The rear cover of a delivery robot has a large opening, behind which a drum-shaped door revolves. A border must finish the opening and close the space between cover and door.

Datum: robot's axis and the floor; the rear faces -y.

- Opening, measured at y = -210: 324 mm wide at its foot at height 511, widening 0.9 degrees a side up to a cap at 915; lower corners R55. Toward the inside it widens by 1 degree a side.
- Cover: 3.5 mm thick. At x = 0 its skin lies at y = -230 at height 316 and at y = -222 at 907. In plan it curves about x = 0, y = 640, and beyond x = ±119 about x = ±103, y = -103.
- Door: outer radius 208 at height 507, 204 at 892, with an R42 shoulder. No fingertip may enter beside it.
- Six screw bosses inside the cover, with seats at y = -170, x = ±178, heights 595, 730 and 865, for 2.9 mm screws.
- A box 250 mm wide and 300 mm high must pass.
- No screws visible from outside.
- If it is moulded, the mould can have no moving side cores.
- 2,000 a year.

The border is seen and touched by every guest, so it is moulded in ABS in one piece and screwed on from inside.

Its face is a band 10 mm wide that stands 1 mm proud of the cover and so hides small steps at the seam. The outline widens inward by 1 degree, and the border is pushed in from behind. With 0.4 mm of play a side this taper alone would not hold it; the ears meet the bosses and keep it from coming out forward. Behind the face it is hollow, which avoids a thick section that would sink. The outer wall runs only 8 mm deep, except between heights 580 and 880, where it reaches back to y = -167 and carries the ears.

The inner wall runs back to the door and follows its curve 4.5 mm away, too narrow for a fingertip. At the top a web closes the space over the door's shoulder. The clear width is about 300 mm at the foot, ample for the box.

Six 3 mm ears lie on the bosses, with 3.8 mm holes. The walls are drafted for a straight pull.

Both edges of the face are rounded to R1. At the sides the inner one, which hands brush as they reach in, would otherwise be a sharp corner of only 60 to 65 degrees. The outer round ends no deeper than the cover's skin, so the seam doesn't widen.

The model, in build123d:

```python
"""Door border. The tower is the robot's upper body; the cover is its rear half."""

import functools
import math
from build123d import *

WALL = 3  # mouldings
DRAFT = 1  # degrees
CLEAR = {3: 3.4, 4: 4.5, 5: 5.5, 6: 6.6, 8: 9}  # ISO 273, medium
CROWN = 640  # a side's centre lies this far beyond the robot's axis
CORNER = 103  # a corner's centre, in x and y
RIDGE = 0.7  # the flanks leave their seam at this draft
BUMPER_HALF = 260
TOWER_Z = 315
TOWER_TOP = 945
FOOT_GAP = 1.4  # the tower's foot lies this far over TOWER_Z
TOWER_ROWS = ((230, TOWER_Z + FOOT_GAP), (222, 913, 25), (204, TOWER_TOP, 12), (150, TOWER_TOP))
OPENING_Z, OPENING_TOP, OPENING_HALF, OPENING_R, OPENING_LEAN = 511, 911, 161.5, 55, 0.9
BORDER_W, BORDER_WALL, BORDER_PROUD = 10, 3.5, 1
BORDER_DEEP, BORDER_BACK, BORDER_MID = 8, -122, -210  # outer wall's depth; y of the reveal's end and of the nominal outline
BORDER_EDGE = 1  # radius of the face's two edges, which hands brush
EAR_Y = -170
EARS = [(x, z) for x in (-178, 178) for z in (595, 730, 865)]
DOOR_Z, DOOR_TOP = 507, 892
DOOR_ROWS = ((208, DOOR_Z), (204, DOOR_TOP, 42), (136, DOOR_TOP))  # radius, height, blend
FAR = 600  # beyond every shell


def tan(degrees):
    return math.tan(math.radians(degrees))


def polar(radius, degrees):
    return radius * math.cos(math.radians(degrees)), radius * math.sin(math.radians(degrees))


def facing(y, way):
    """A plane at y whose normal is way * Y; its x is the product's, its y the height (way -1) or minus the height (way 1)."""
    return Plane((0, y, 0), x_dir=(1, 0, 0), z_dir=(0, way, 0))


def blended(rows, plane=Plane.XZ, close=False):
    """Lines through rows (u, v), with an arc wherever a row gives a radius."""
    points, runs, edges = [Vector(*row[:2]) for row in rows], [], []
    for k, (row, here) in enumerate(zip(rows, points)):
        if len(row) < 3:
            runs.append([here])
            continue
        back, on = (points[k - 1] - here).normalized(), (points[(k + 1) % len(rows)] - here).normalized()
        half = math.acos(back.dot(on)) / 2
        reach, sag = row[2] / math.tan(half), row[2] / math.sin(half) - row[2]
        runs.append([here + back * reach, here + (back + on).normalized() * sag, here + on * reach])
    runs = [[plane.from_local_coords(p) for p in run] for run in runs]
    for k, run in enumerate(runs):
        if len(run) == 3:
            edges.append(Edge.make_three_point_arc(*run))
        if close or k + 1 < len(runs):
            edges.append(Edge.make_line(run[-1], runs[(k + 1) % len(runs)][0]))
    return edges


def outline(rows, plane=Plane.XZ):
    return Face(Wire(blended(rows, plane, close=True)))


def inset(rows, wall):
    """The rows of the face that lies a wall's thickness to the left of these."""
    ways = [(Vector(*b[:2]) - Vector(*a[:2])).normalized() for a, b in zip(rows, rows[1:])]
    moved = []
    for row, a, b in zip(rows, ways[:1] + ways, ways + ways[-1:]):
        point = Vector(*row[:2]) + Vector(-a.Y - b.Y, a.X + b.X) * (wall / (1 + a.dot(b)))
        moved.append((point.X, point.Y, *(r - wall * math.copysign(1, a.cross(b).Z) for r in row[2:])))
    return tuple(moved)


def plan_arcs(edge):
    """An edge of the XZ plane, carried to the start of each arc of the plan, with that arc's angle and axis."""
    half = math.degrees(math.atan2(CORNER, CROWN + CORNER))
    reach = CORNER / (polar(1, half)[1] - polar(1, RIDGE)[1])
    x, y = (v - CORNER for v in polar(reach, half))
    arcs = (((0, -CROWN), 2 * half), ((-CORNER, CORNER), 90 - 2 * half), ((x, -y), half - RIDGE),
            ((x - polar(reach, RIDGE)[0], 0), 2 * RIDGE), ((x, y), half - RIDGE), ((-CORNER, -CORNER), 90 - 2 * half))
    edge = edge.rotate(Axis.Z, 90).rotate(Axis((0, -CROWN, 0), (0, 0, 1)), -half)
    for side in (1, -1):
        for centre, angle in arcs:
            axis = Axis(side * Vector(centre), (0, 0, 1))
            yield edge, angle, axis
            edge = edge.rotate(axis, angle)


def plan(half, z=0):
    """The crowned square of that half width."""
    arcs = []
    for mark, angle, axis in plan_arcs(Edge.make_line((half, 0, z), (half, 0, z + 1))):
        arcs.append(Edge.make_three_point_arc(*(mark.rotate(axis, angle * share) @ 0 for share in (0, 0.5, 1))))
    return Face(Wire(arcs))


def crowned(rows, ring=False):
    """The rows swept round the crowned square: a ring, or a body closed flat at its first and last row."""
    edges = blended(rows, close=ring)
    if not ring:
        edges = edges[abs(rows[0][1] - rows[1][1]) < 1e-6:len(edges) - (abs(rows[-1][1] - rows[-2][1]) < 1e-6)]
    faces = [Face.revolve(*arc) for edge in edges for arc in plan_arcs(edge)]
    lids = [] if ring else [plan(p.X, p.Z) for p in (edges[0] @ 0, edges[-1] @ 1)]
    return Solid(Shell(faces + lids)).fix()


def turned(rows, start=0, angle=360):
    """The closed section (radius, height) revolved about Z."""
    return Solid.revolve(outline(rows, Plane.XZ.rotated((0, 0, start))), angle, Axis.Z)


def span(x, y, z):
    """The box between these pairs of coordinates."""
    return Solid.make_box(*(abs(b - a) for a, b in (x, y, z)), Plane((min(x), min(y), min(z))))


@functools.cache
def tower_body(depth=0, foot=None):
    """The tower's outer body, or the one that lies so deep under its skin. Its top falls to both ends for draft."""
    rows, ridge = inset(TOWER_ROWS, depth), TOWER_TOP - depth - 0.4
    eaves = ridge - FAR * tan(0.6)
    gable = outline(((-FAR, 0), (FAR, 0), (FAR, eaves), (0, ridge), (-FAR, eaves)), Plane.YZ.offset(-FAR))
    return crowned((*(foot or ((rows[0][0], 0),)), *rows)) & Solid.extrude(gable, (2 * FAR, 0, 0))


def opening(by, top, lean, back=BORDER_BACK + 10):
    """The door opening grown by so much, as a body along Y that widens inward by the angle lean."""
    ends = []
    for y in (-BUMPER_HALF, back):
        more = by + (y - BORDER_MID) * tan(lean)
        low, high = OPENING_HALF + more, OPENING_HALF + more + (top - OPENING_Z + 2 * more) * tan(OPENING_LEAN)
        corners = ((-low, OPENING_Z - more, OPENING_R + more), (low, OPENING_Z - more, OPENING_R + more), (high, top + more), (-high, top + more))
        ends.append(outline(corners, facing(y, -1)).outer_wire())
    return Solid.make_loft(ends, ruled=True)


def border_room(more=0):
    """All that lies behind the door border: its groove, the tower's inside and the door's way."""
    wings = [span((s * (OPENING_HALF - 20), s * FAR), (-FAR, EAR_Y + WALL - more), (EARS[0][1] - 15, EARS[-1][1] + 15)) for s in (-1, 1)]
    way = inset(DOOR_ROWS, -4.5 - more)
    with BuildPart() as room:
        add(tower_body(BORDER_DEEP - more))
        add(wings, mode=Mode.SUBTRACT)
        add(tower_body(BORDER_WALL - BORDER_PROUD - more) & opening(more - BORDER_WALL, OPENING_TOP, DRAFT))
        add(opening(BORDER_WALL - BORDER_W - more, OPENING_TOP, -DRAFT), mode=Mode.SUBTRACT)
        add(turned(((0, TOWER_Z), (way[0][0], TOWER_Z), *way[:2], (0, way[2][1])), 90))
        add(span((-FAR, FAR), (BORDER_BACK - more, FAR), (0, 2 * FAR)))
    return room.part


with BuildPart() as border:
    add(tower_body(-BORDER_PROUD) & opening(0, OPENING_TOP, DRAFT))
    with BuildSketch(facing(EAR_Y + WALL, -1)):  # ears
        with Locations([(x - math.copysign(6, x), z) for x, z in EARS]):
            RectangleRounded(26, 16, 4)
        with Locations(EARS):
            Circle(CLEAR[3] / 2 + 0.2, mode=Mode.SUBTRACT)
    extrude(amount=WALL)
    add(opening(-BORDER_W, OPENING_TOP, -DRAFT, BORDER_BACK - WALL), mode=Mode.SUBTRACT)  # a web closes the gap over the door's shoulder
    front = border.edges().filter_by(lambda edge: edge.bounding_box().max.Y < EAR_Y - WALL)  # the face's edges, and the smooth seams within it
    fillet(front.filter_by(GeomType.LINE, reverse=True).filter_by(GeomType.CIRCLE, reverse=True), BORDER_EDGE)  # the seams are lines and circles
    add(border_room(), mode=Mode.SUBTRACT)

result = border.part
```
